Design the lid that closes a contactor's four contact chambers. Three break a 400 V motor circuit, at worst 115 A; the fourth breaks only 0.12 A.

Datum: the centre of the chamber barriers' tops; x across the poles, z up.
- Barriers: 3 mm thick at the foot, 20 mm pitch, x = −40 to 40, reaching y = ±20. The chambers' ends are open; close them down to the deck at z = −25.5.
- Contact screws: heads begin at y = ±20.25.
- Terminals: on the deck at y = ±31.5. Let arc gas out well above them.
- Six steel arc shields hang from this part, one at each end of every main chamber. Each has an upright tang, 6 mm wide, 1 mm thick and 5 mm long, centred at y = ±17.5, with its root at z = −11.
- Moving posts reach z = −1.5. At x = 30 an 8 × 5 mm flag rises to z = 9 and must stay visible.
- Two bosses at x = ±45, tops at z = 0, can carry the part. They are cored 2.4 mm for 2.9 mm tapping screws.

It comes off for contact inspection. Make 20,000 a year.

Arcs burn directly under this lid, so it is BMC, which resists them, compression moulded in one piece.

A 3 mm plate covers the barriers. Eight walls, 2 mm thick at the root, hang from it and close the chambers' ends. Their outer faces are at y = ±20, just inside the screw heads. They stop 0.3 mm above the deck, so the plate always seats first, and clear the barriers by about 0.5 mm a side.

In the main chambers each wall is thickened to 5 mm down to z = −11, to hold a shield. Its slot measures 6 × 1 mm at the mouth and narrows by 0.1 mm over 5.5 mm, so the tang wedges without a fastener.

Gas leaves by a 10 mm wide vent at both ends of each main chamber. The vents cut through the plate and 3 mm into the wall's top, about 22 mm above the terminals. The 0.12 A chamber needs none.

A 9.2 × 6.2 mm slot clears the flag by 0.6 mm all round. Two ears with 3.4 mm holes reach the bosses, so two screws free the lid.

The part in CadQuery (millimetres):

```python
"""Arc cover. Its end walls close the four chambers down to the contacts; arc gas leaves at their top, 22 above the terminals."""

from math import radians, tan
import cadquery as cq

DRAFT = 0.5
PLAY = 0.3
CLEAR = {3: 3.4, 3.5: 3.9, 4: 4.5, 5: 5.5, 6: 6.6}  # clearance holes
PITCH, BARRIER = 20, 3
POLES = [(k - 1.5) * PITCH for k in range(4)]  # L1, L2, L3 and the auxiliary contact
MAINS, AUX = POLES[:3], POLES[3]
SEAT = 74
CHAMBER_TOP = 101.5
CHAMBER_Y = 20
ARC_COVER_T, ARC_WALL, ARC_SCREW_X, ARC_VENT = 3, 2, 45, (10, 6, 3)
SHIELD_T = 1
SHIELD_GAP = 2
SHIELD_H = 12.5
TANG_W = 6
TANG_H = 5
CONTACT_T = 2
DECK = SEAT + CONTACT_T
FLAG_W, FLAG_L = 8, 5  # position flag: it stands out of the arc cover while the contacts are open


def slab(width, length, r):
    """A plate of the cover's thickness with rounded corners."""
    return (
        cq.Workplane("XY")
        .box(width, length, ARC_COVER_T, centered=(True, True, False))
        .edges("|Z")
        .fillet(r)
    )


def block(x, y, width, length, root, tip, r=1):
    """A moulded block that narrows by the draft from its root to its tip."""
    outline = cq.Sketch().rect(width, length)
    if r:
        outline = outline.vertices().fillet(r)
    body = cq.Workplane("XY").placeSketch(outline).extrude(abs(tip - root), taper=DRAFT)
    if tip < root:
        body = body.mirror("XY")
    return body.translate((x, y, root))


def pocket(x, y, width, length, floor, mouth, r=1):
    """The steel that forms a moulded pocket, sized at its floor."""
    g = abs(mouth - floor) * tan(radians(DRAFT))
    return block(x, y, width + 2 * g, length + 2 * g, mouth, floor, r + g)


ARC_SCREWS = [(-ARC_SCREW_X, 0), (ARC_SCREW_X, 0)]
SHIELD_Y = CHAMBER_Y - ARC_WALL - SHIELD_T / 2
SHIELD_TOP = DECK + SHIELD_GAP + SHIELD_H

half, holder = (PITCH - BARRIER) / 2 - PLAY, SHIELD_TOP - CHAMBER_TOP

cover = slab(4 * PITCH + BARRIER, 2 * (CHAMBER_Y + 0.2), 1)
cover = cover.union(slab(2 * (ARC_SCREW_X + 4), 9, 4))

for x in POLES:
    for s in (-1, 1):
        cover = cover.union(
            block(x, s * (CHAMBER_Y - ARC_WALL / 2), 2 * half, ARC_WALL, 0, DECK + PLAY - CHAMBER_TOP, r=0.5)
        )
        if x != AUX:
            cover = cover.union(
                block(x, s * SHIELD_Y, 2 * half, 2 * ARC_WALL + SHIELD_T, 0, holder, r=0.5)
            )
            cover = cover.cut(
                block(x, s * SHIELD_Y, TANG_W, SHIELD_T, holder, holder + TANG_H + 0.5, r=0)
            )  # its taper wedges the tang

w, length, depth = ARC_VENT
for x in MAINS:
    for y in (-CHAMBER_Y, CHAMBER_Y):
        cover = cover.cut(pocket(x, y, w, 2 * length, -depth, ARC_COVER_T))

cover = cover.cut(slab(FLAG_W + 4 * PLAY, FLAG_L + 4 * PLAY, 1).translate((AUX, 0, 0)))
cover = cover.cut(
    cq.Workplane("XY").pushPoints(ARC_SCREWS).circle(CLEAR[3] / 2).extrude(ARC_COVER_T)
)

result = cover
```
